- Spreads a tow hitch's load into the rear of a sheet-steel hull, from inside.
- Datum: the midpoint between the hitch's two M10 screws, which lie level and 26 mm apart. Their heads are inside the hull.
- The rear wall is 2 mm steel, flat for 152 mm to each side and 45 mm downward.
- A 2 mm steel shelf meets the wall 24 mm above the datum.
- The hitch's foot outside is 62 wide and 46 high, centred on the datum. The ball's centre is 63 mm above the datum.
- Load: 2,000 N straight back at the ball.
- Quantity: 200 a year.

The pull acts 63 mm above the screws, so it tips the foot with 126 N m. Its lower edge presses on the wall while the screws pull with 2,000 x 86 / 23 = 7.5 kN. The 2 mm wall alone, even 300 mm wide, would see 630 MPa.

I put a 6 mm S235 plate behind it, 300 wide and 60 high. At the screw line its section, less two holes, is 1,670 mm³. That gives 76 MPa if the full width shares the load, and 164 MPa if only the middle 150 mm does.

The top edge lies against the shelf's underside and is welded there, so the pull goes into the shelf as well as the wall. The plate is laser cut, with two 11 mm holes for the screws and 6 mm radii on its free lower corners. It needs no bends.

The part in build123d (millimetres):

```python
"""Hitch plate."""

from build123d import *

CLEAR = {3: 3.4, 4: 4.5, 5: 5.5, 6: 6.6, 8: 9, 10: 11, 12: 13, 16: 17}
HITCH_Z = 300
HITCH_SCREWS = 26
HITCH_PLATE = (300, 60, 6)
TUB_TOP = 324


def holes(points, d):
    with Locations(*points):
        Circle(d / 2, mode=Mode.SUBTRACT)


def outline(points, radius=0):
    """A closed polygon as a face; a third number in a point rounds that corner, radius all others."""
    turn = sum(a[0] * b[1] - a[1] * b[0] for a, b in zip(points, [*points[1:], points[0]]))
    face = Face(Wire.make_polygon([p[:2] for p in (points if turn > 0 else points[::-1])]))
    for p in points:
        if r := p[2] if len(p) > 2 else radius:
            face = face.fillet_2d(r, [face.vertices().sort_by_distance((*p[:2], 0))[0]])
    return face


def rect(x0, y0, x1, y1, far=0):
    return [(x0, y0), (x1, y0), (x1, y1, far), (x0, y1, far)]


w, h, t = HITCH_PLATE
with BuildPart() as part:
    with BuildSketch():
        add(outline(rect(-w / 2, TUB_TOP - HITCH_Z, w / 2, TUB_TOP - HITCH_Z - h, 6)))
        holes([(s * HITCH_SCREWS / 2, 0) for s in (1, -1)], CLEAR[10])
    extrude(amount=t)

result = part.part
```
